- Job: the dark belly shell of a walking toy robot. Its upper part is hidden behind a chest plate.
- Datum: the robot's middle plane, the upright seam with the back shell, and the floor.
- Back shell: screw wells end 7 mm in front of the seam, at ±33 mm, 231.3 mm up, and ±37.7 mm, 149 mm up. The screws are 2.6 × 8 mm.
- Chest plate: its opening for the belly is 93.1 mm wide and reaches 29.2 mm forward. Its two screw posts are at ±24 mm, 196 mm up.
- Gear case: 28 mm wide, front face 23 mm forward at its middle and falling back 1° toward each side; to be steadied.
- Head: a 14 mm journal turns on the middle axis, 236 to 240 mm up.
- Shoulders: 13.9 mm journals on the seam, 211 mm up.
- A 4 mm pin on each leg swings 1.2 mm past the seam, 188 mm up, beside the wall.
- Legs pass through the floor of the belly, out to 35.2 mm.
- A dark panel under the chin leans back 28°, with slots at ±23.5 mm.
- 100,000 a year.

Nearly everything that moves passes through the edge of this shell, so I part it on the seam and leave each passage open at that edge, where the mould's core can form it. It is ABS, 1.8 mm thick, with black moulded in. The gate hides under the chest plate.

The shell is 92.6 mm wide and 29 mm deep, which leaves 0.2 mm or more to the plate's opening. The shoulder passages are 14.3 mm across, and the neck's is 14.2 mm in a thickened ring. For the leg pins I cut half-round notches 4 mm deep. Each pin's edge comes 1.2 + 2 = 3.2 mm past the seam, so it stays clear.

Four 5.2 mm posts meet the back shell's wells. Ribs at two heights stand 0.2 to 0.3 mm in front of the gear case, whose face falls back toward its sides, and reach round its corners, 0.1 mm from its sides. The plate's screws enter from inside through 2.9 mm holes, so none shows. The locating lip runs only along the lower part of the seam, where it can be seen. Its upper front leans back 28° and has two pegs for the panel. Left sharp, the outer edges of that slope would run up to 0.2 mm into the plate's bevelled sides, 228 to 233 mm up, so each has a 1 mm bevel, which leaves 0.4 mm or more there.

The part in FreeCAD (millimetres):

```python
"""Torso front."""

import math
import FreeCAD as App
import Part
from FreeCAD import Vector

WALL, RIB = 1.8, 1.1
DRAFT, PIN_DRAFT = 1, 0.6
LAP = 1.2
LAP_PLAY = 0.1
PLAY = 0.2  # on the diameter of a moulded pivot
PILOT = 2.1
SCREW_HOLE = 2.9
POST_D = 5.2
NECK_RANGE = 45
NECK_JOURNAL = 14
NECK_SEAT = 236
NECK_LUG = (3, 13)
TOP_Z, BELLY_Z, WAIST_Z = 240, 134.3, 181
CHEST_X = 52.5
BELLY_X = 46.3
BELLY_Y, BELLY_R = -29, 8
YOKE_Z, YOKE_Y, YOKE_LEAN = 237.9, -17.4, 28  # top front edge of the black shell, and the slope under it
YOKE_X = 44.95  # half width of that slope, between the bevels of its outer edges
PANEL_PEGS = (23.5, 14)
CHEST_SCREWS = [(-24, 196), (24, 196)]
TORSO_SCREWS, TORSO_MEET = [(-33, 231.3), (33, 231.3), (-37.7, 149), (37.7, 149)], -7
HIP_OPENING = (37, -25.5)  # half width and front y of the floor's opening for legs and crotch
CRADLE_Z = (150, 206)
SHOULDER_Z = 211
LEVER_X = (41.6, 44.1)
LEVER_JOURNAL = 13.9
ARM_PIN_NOTCH = 8  # in the edge of the black shell, behind the chest plate
LINK_Y = -15
LINK_TOP = 141
CRANK_LEAN = 12
HIP_SWING = 8
CASE_X = 14
CASE_Y = (-23, 15.5)
CASE_Z = (136.6, 230.6)


def turned(point, angle, about=(0, 0)):
    """A point of a plane, turned anticlockwise."""
    c, s = math.cos(math.radians(angle)), math.sin(math.radians(angle))
    u, v = point[0] - about[0], point[1] - about[1]
    return about[0] + u * c - v * s, about[1] + u * s + v * c


def step(point, length, lean):
    """The point so far from another, leaning back from the vertical by an angle."""
    return point[0] + length * math.sin(math.radians(lean)), point[1] + length * math.cos(math.radians(lean))


def outline(corners, y, inset=0):
    """A polygon of anticlockwise corners (x, z) at y, drawn smaller all round by inset."""
    points = [Vector(x, y, z) for x, z in corners]
    moved = []
    for k, point in enumerate(points):
        a = (point - points[k - 1]).normalize()
        b = (points[(k + 1) % len(points)] - point).normalize()
        along = a + b
        moved.append(point + Vector(-along.z, 0, along.x) * (inset / (1 + a.dot(b))))
    return Part.makePolygon(moved + moved[:1])


def prism(corners, root, tip, draft, inset=0):
    """A polygon drawn along y from root to tip, narrowing by the draft."""
    narrowing = abs(tip - root) * math.tan(math.radians(draft))
    return Part.makeLoft([outline(corners, root, inset), outline(corners, tip, inset + narrowing)], True, True)


def peg(d, root, tip, uv, draft=PIN_DRAFT, lead=0):
    """A round peg or core pin along y, d at its tip and thicker toward its root, with a lead-in chamfer."""
    length = abs(tip - root)
    way = Vector(0, math.copysign(1, tip - root), 0)
    start = Vector(uv[0], root, uv[1])
    foot = d / 2 + length * math.tan(math.radians(draft))
    solid = Part.makeCone(foot, d / 2, length - lead, start, way)
    if lead:
        solid = solid.fuse(Part.makeCone(d / 2, d / 2 - lead, lead, start + way * (length - lead), way))
    return solid


def bore(d, start, end):
    return Part.makeCylinder(d / 2, (end - start).Length, start, end - start)


def socket(d, mouth, floor, uv):
    """A cored hole, d at its mouth and narrower toward its floor."""
    return peg(d - 2 * abs(floor - mouth) * math.tan(math.radians(PIN_DRAFT)), mouth, floor, uv)


def trimmed(shape, at, normal):
    """A shape without what lies beyond a plane, on the side of its normal."""
    return shape.cut(Part.makeCylinder(400, 400, at, normal))


def rib(u0, u1, v0, v1, root, tip):
    """A rib along the pull, of the given section at its tip."""
    grow = abs(tip - root) * math.tan(math.radians(PIN_DRAFT))
    left, right, low, high = min(u0, u1) - grow, max(u0, u1) + grow, v0 - grow, v1 + grow
    return prism([(left, low), (right, low), (right, high), (left, high)], root, tip, PIN_DRAFT)


def post(root, meet, uv):
    """A screw post from a wall to the plane where it meets a well."""
    return peg(POST_D, root, meet, uv, lead=0.3)


def pilot(floor, meet, uv):
    """The cored hole in a post, with a lead-in."""
    way = math.copysign(1, meet - floor)
    return socket(PILOT, meet, floor, uv).fuse(peg(PILOT - 0.1, meet + way * 0.1, meet - way * 0.4, uv, draft=40))


LINK_PIVOT = (LINK_Y, LINK_TOP)
ARM_PIN = step(step(LINK_PIVOT, 48, CRANK_LEAN), 10.5, CRANK_LEAN + 90)
YOKE = Vector(0, YOKE_Y, YOKE_Z)
YOKE_NORMAL = Vector(0, *step((0, 0), 1, YOKE_LEAN - 90))
YOKE_UP = YOKE_NORMAL.cross(Vector(1, 0, 0))

side = [(BELLY_X, BELLY_Z), (BELLY_X, YOKE_Z - 5), (BELLY_X - 4, YOKE_Z)]
BELLY = side + [(-x, z) for x, z in side[::-1]]


def belly_body(inset=0):
    """The black front shell: the belly, and its top that lies behind the chest plate."""
    front = BELLY_Y + inset
    body = prism(BELLY, 0, front, DRAFT, inset)
    body = trimmed(body, YOKE - YOKE_NORMAL * inset, YOKE_NORMAL)
    # the upright edges at the left and right of the front face
    edges = [e for e in body.Edges if abs(e.CenterOfMass.y - front) < 0.01 and abs(e.CenterOfMass.x) > BELLY_X / 2]
    body = body.makeFillet(BELLY_R - inset, edges)
    if not inset:
        for way in (1, -1):  # bevels that clear the sides of the chest plate
            body = trimmed(body, YOKE + Vector(way * YOKE_X, 0, 0), YOKE_NORMAL + Vector(way, 0, 0))
    return body


def seam_lip():
    lip = Part.Face(outline(BELLY, 0, WALL / 2 + LAP_PLAY)).extrude(Vector(0, LAP, 0))
    lip = lip.cut(Part.Face(outline(BELLY, 0, WALL)).extrude(Vector(0, 2 * LAP, 0)))
    return trimmed(lip, Vector(0, 0, WAIST_Z - 5), Vector(0, 0, 1))


def shoulder_bores():
    return [bore(LEVER_JOURNAL + 2 * PLAY, Vector(way * 40, 0, SHOULDER_Z), Vector(way * 56, 0, SHOULDER_Z)) for way in (1, -1)]


def arm_pin_notches():
    """The pin of each leg link swings into one, clear of the shell whatever the play of the hip."""
    z = turned(ARM_PIN, HIP_SWING, LINK_PIVOT)[1]
    return [bore(ARM_PIN_NOTCH, Vector(way * LEVER_X[0], 0, z), Vector(way * CHEST_X, 0, z)) for way in (1, -1)]


def hip_opening():
    half, front = HIP_OPENING
    return rib(-half, half, BELLY_Z - 2, BELLY_Z + WALL + 1, 3, front)


def cradle(wall):
    """Ribs that hold the gear case at its corners and from above."""
    face, ribs = CASE_Y[0] - 0.05, []
    for way in (1, -1):
        for z in CRADLE_Z:
            ribs.append(rib(way * 9, way * (CASE_X + 3), z - RIB / 2, z + RIB / 2, wall, face))
            ribs.append(rib(way * (CASE_X + 0.1), way * (CASE_X + 3), z - RIB / 2, z + RIB / 2, face - 1, face + 3))
        stop = turned(NECK_LUG, -NECK_RANGE)[0] + 0.1
        ribs.append(rib(way * stop, way * (stop + WALL), CASE_Z[1] + 0.2, YOKE_Z - 1.2, -22, -3))
    return ribs


def neck_bore():
    return bore(NECK_JOURNAL + PLAY, Vector(0, 0, NECK_SEAT - 1), Vector(0, 0, TOP_Z + 1))


inside = belly_body(WALL / 2)
torso = belly_body().cut(belly_body(WALL))
torso = torso.fuse(seam_lip())
for part in cradle(BELLY_Y + 1):
    torso = torso.fuse(part.common(inside))
collar = bore(NECK_JOURNAL + 4.4, Vector(0, 0, YOKE_Z - 1), Vector(0, 0, TOP_Z))
torso = torso.fuse(trimmed(collar, Vector(0, 0, 0), Vector(0, 1, 0)))
for x, z in TORSO_SCREWS:
    torso = torso.fuse(post(BELLY_Y, TORSO_MEET, (x, z)).common(inside))
    torso = torso.cut(pilot(TORSO_MEET - (19 if z < WAIST_Z else 11), TORSO_MEET, (x, z)))
for way in (1, -1):
    at = YOKE + Vector(way * PANEL_PEGS[0], 0, 0) - YOKE_UP * PANEL_PEGS[1]
    torso = torso.fuse(peg(2.4, at.y + 0.9, at.y - 1.8, (at.x, at.z), lead=0.3))
torso = torso.removeSplitter()
for hole in [neck_bore(), *shoulder_bores(), *arm_pin_notches(), hip_opening()]:
    torso = torso.cut(hole)
for x, z in CHEST_SCREWS:
    torso = torso.cut(bore(SCREW_HOLE, Vector(x, BELLY_Y - 1, z), Vector(x, BELLY_Y + 3, z)))

result = torso.removeSplitter()
Part.show(result)
```
